Front and side walls of the equipment housing behind a shaken bath; 200 yearly. Millimetres: x right, y back from the main shaft, z from bench.

Base: z 29, 450 wide, back to y 340. The bath reaches y 195; leave 25. A separate cover closes top (underside z 356.5) and back, M4 at x ±213, z 55,195,340.

Front (x,z):
- Belt and wiring: x ±70, to z 89
- M12: (72,169) (104,224) (-88,232) (-60,120)
- M16: (88,120) (-22,188)
- Elbows and plugs in these M12 and M16 holes stand up to 23 forward; the plug at (-60,120) 20.5, level with the bath's rear edge
- Panel standoffs, 7.1: (±190,50) (±190,268)

Left (y,z):
- Condenser, M5: y 268,292, z 130.5,302.5
- M12: (322,265) (276,47)
- Vacuum: 18 hole (247,157), M4 (247,95) (247,115)
- Lead, 8: (232,330)

Right (y,z):
- Screen arm, M6: y 265,295, z 191,313; 14 N m, spread by an inside plate
- M12: (318,119) (292,105) (318,83)
- M16: (298,52)
- M5: (282,155) (270,148)
- Cable, 18: (315,158)

Three walls full of ports suggest one sheet: all holes but the front's six M12 and M16 ports are laser-cut flat, in the right relation to each other, and four bends do the rest. DC01 steel, 1.52 mm, bends well and takes paint. It can also be welded to tabs for the base.

The front face stands at y 220, exactly 25 mm behind the bath's furthest reach. Elbows and plugs stand up to 23 mm forward of the sheet that holds them. In a flat front, the plug at (-60,120) would end at y 199.5 and leave 4.5 mm to the bath, where a finger can be crushed. So the six M12 and M16 ports sit in two welded-in recesses 23 mm deep, with their face at y 243: the longest fitting ends at 243 - 23 = y 220, and the full 25 mm stay free. There are two because the partition between water and mains is fastened to the front between them. Each is a bent rim and a floor of the same sheet, with the floor's holes cut flat. The housing's earth stud at (-106,104) would stand where the wider recess opens, so it is welded to the back of that recess's floor, at 243 + 1.52 = y 244.5, and its earth leads move back with it. The first housing is still to be checked with the fittings and their hoses in place.

The recesses ask two things of the neighbours. The hoses' designer is asked to turn three elbows, so that their hoses can leave over the rims: (88,120) up, (104,224) down and (-88,232) to the right. Behind the front, the fittings now reach back to y 263, 23 mm further than from a flat face. The equipment panel's designer is asked to move the hoses and leads there back by as much, and to set the fill valve and the drain pump on 23 mm spacers.

The side walls run back and end in 20 mm inward returns. These stiffen the open rear edge and carry press-in nuts for the cover, so it can be removed without reaching inside. The walls end at z 356.5, right under the cover's top.

The belt opening is 140 mm wide and rises 60 mm above the base. It is open at the bottom, so the housing can be lowered over the belt. The arm's 14 N m needs its inside plate; the sheet alone would flex. The edges of sheet, belt opening and recesses are broken by 0.3 mm.

The model, in FreeCAD:

```python
"""Rear housing."""

import FreeCAD as App
import Part
from FreeCAD import Vector

SHEET = 1.52
BEND_R = 2
EDGE_BREAK = 0.3  # on cut edges that a hand meets
CLEAR = {3: 3.4, 4: 4.5, 5: 5.5, 6: 6.6, 8: 9}
CLINCH = {3: 4.2, 4: 5.4}


def grid(xs, ys):
    return [(x, y) for y in ys for x in xs]


def both(v):
    return -v, v


def shifted(points, *centres):
    return [(cx + x, cy + y) for cx, cy in centres for x, y in points]


BASE_W = 450
BASE_REAR = 340
CHASSIS_TOP = 29
WALL_X = BASE_W / 2 - SHEET
THROW = 5
PORT_HOLE, WIDE_HOLE = 12.3, 16.3
RACK_REAR = 190
FINGER_GAP = 25  # ISO 13854, left behind the bath at the back of its orbit
HOUSING_FRONT, HOUSING_TOP, RETURN_W = RACK_REAR + THROW + FINGER_GAP, 358, 20
CABLE_HOLE = (315, 158)
GROMMET_HOLE = 18
LEAD_HOLE = 8
COVER_BOLTS = grid(both(213), (55, 195, 340))
PANEL_BOLTS = grid(both(190), (50, 268))
HOSE_WAYS = {"Drain": (72, 169), "Fill": (104, 224)}
OVERFLOW_WAY, VAPOUR_WAY, HEATER_WAY, SIGNAL_WAY = (88, 120), (-88, 232), (-22, 188), (-60, 120)
# Recesses for these six ways, one on each side of the partition; they keep elbows and plugs out of the finger gap
RECESSES = [(-117, 26), (51, 117)]
RECESS_D, RECESS_H, RECESS_Z, RECESS_R = 23, 147, 173.5, 8
OVERFLOW_PORT, VENT_PORT = (298, 52), (276, 47)
SIDE_PORTS = [(318, 119), (292, 105), (318, 83)]  # water in, drain, vacuum pump
SOCKETS = [(282, 155), (270, 148)]  # pump and chiller control
SPARE_PORT = (232, 330)  # plugged; it takes the lead of a level sensor on the receiver
VAPOUR_PORT, VACUUM_PORT = (322, 265), (247, 157)
VAC_SCREWS = grid((0,), (-42, -62))
ELBOW_HOLE = 18
CONDENSER_AT = (-284, 280)
RING_T = 19
UPPER_RING_Z = 293
LOWER_RING_Z = 121
RING_HOLES = grid(both(12), (RING_T / 2,))
ARM_AT = (264, 280)
ARM_PLATE_Z = 177
ARM_PLATE_HOLES = grid(both(15), (14, 136))


def rounded_box(xs, ys, zs, r, axis):
    """A box between pairs of coordinates, with its four edges along the axis rounded."""
    box = Part.makeBox(xs[1] - xs[0], ys[1] - ys[0], zs[1] - zs[0], Vector(xs[0], ys[0], zs[0]))
    edges = [e for e in box.Edges if abs((e.Vertexes[1].Point - e.Vertexes[0].Point).dot(axis)) > 0.01]
    return box.makeFillet(r, edges)


def bore(d, start, end, at, axis):
    """Cylinders to cut at the points "at", given as (x, z) along y or as (y, z) along x."""
    if axis == "x":
        return [Part.makeCylinder(d / 2, end - start, Vector(start, y, z), Vector(1, 0, 0)) for y, z in at]
    return [Part.makeCylinder(d / 2, end - start, Vector(x, start, z), Vector(0, 1, 0)) for x, z in at]


def break_edges(sheet):
    """Chamfers the cut edges on both sides of a sheet; its cut faces are those that span the thickness."""
    rims = [e for face in sheet.Faces if all(abs(e.Length - SHEET) > 0.01 for e in face.Edges) for e in face.Edges]
    return sheet.makeChamfer(EDGE_BREAK, [e for e in rims if sum(e.isSame(other) for other in rims) == 1])


RETURN_Y = BASE_REAR - 1.5 * SHEET
RING_BOLTS = shifted(RING_HOLES, (CONDENSER_AT[1], LOWER_RING_Z), (CONDENSER_AT[1], UPPER_RING_Z))
ARM_BOLTS = shifted(ARM_PLATE_HOLES, (ARM_AT[1], ARM_PLATE_Z))
VAC_BOLTS = shifted(VAC_SCREWS, VACUUM_PORT)

front, left, right = (HOUSING_FRONT, HOUSING_FRONT + SHEET), (-BASE_W / 2, -WALL_X), (WALL_X, BASE_W / 2)
floor = [y + RECESS_D for y in front]  # of the recesses

# Folded sheet, open at the back between the returns
height = (CHASSIS_TOP, HOUSING_TOP - SHEET)
outside = rounded_box(both(BASE_W / 2), (front[0], RETURN_Y + SHEET / 2), height, BEND_R + SHEET, Vector(0, 0, 1))
inside = rounded_box(both(WALL_X), (front[1], RETURN_Y - SHEET / 2), height, BEND_R, Vector(0, 0, 1))
opening_w = BASE_W - 2 * RETURN_W
opening = Part.makeBox(opening_w, 10, height[1] - height[0], Vector(-opening_w / 2, RETURN_Y - 5, CHASSIS_TOP))
housing = outside.cut(inside).cut(opening)

# belt and base wiring
housing = housing.cut(rounded_box(both(70), front, (CHASSIS_TOP - 60, CHASSIS_TOP + 60), 8, Vector(0, 1, 0)))
housing = break_edges(housing.removeSplitter())

pans, hollows = [], []
for t, boxes in ((SHEET, pans), (0, hollows)):
    for x0, x1 in RECESSES:
        boxes.append(rounded_box((x0 - t, x1 + t),
                                 (HOUSING_FRONT + t, HOUSING_FRONT + t + RECESS_D),
                                 (RECESS_Z - RECESS_H / 2 - t, RECESS_Z + RECESS_H / 2 + t),
                                 RECESS_R + t, Vector(0, 1, 0)))
for pan in pans:
    housing = housing.fuse(pan)
housing = housing.removeSplitter()
for hollow in hollows:
    housing = housing.cut(hollow)
housing = housing.removeSplitter()

front_face = min(housing.Faces, key=lambda f: f.CenterOfMass.y)
mouths = [w for w in front_face.Wires if not w.isSame(front_face.OuterWire)]
housing = housing.makeChamfer(EDGE_BREAK, [e for mouth in mouths for e in mouth.Edges])

holes = []
holes += bore(PORT_HOLE, *floor, [*HOSE_WAYS.values(), VAPOUR_WAY, SIGNAL_WAY], "y")
holes += bore(WIDE_HOLE, *floor, [OVERFLOW_WAY, HEATER_WAY], "y")
holes += bore(7.1, *front, PANEL_BOLTS, "y")
holes += bore(CLINCH[4], RETURN_Y - 1, RETURN_Y + 1, COVER_BOLTS, "y")
holes += bore(PORT_HOLE, *left, [VAPOUR_PORT, VENT_PORT], "x")
holes += bore(ELBOW_HOLE, *left, [VACUUM_PORT], "x")  # the elbow passes the sheet, and seals on the block
holes += bore(LEAD_HOLE, *left, [SPARE_PORT], "x")
holes += bore(CLEAR[5], *left, RING_BOLTS, "x")
holes += bore(CLEAR[4], *left, VAC_BOLTS, "x")
holes += bore(PORT_HOLE, *right, SIDE_PORTS, "x")
holes += bore(WIDE_HOLE, *right, [OVERFLOW_PORT], "x")
holes += bore(5.2, *right, SOCKETS, "x")
holes += bore(GROMMET_HOLE, *right, [CABLE_HOLE], "x")
holes += bore(CLEAR[6], *right, ARM_BOLTS, "x")

result = housing.cut(holes)
Part.show(result)
```
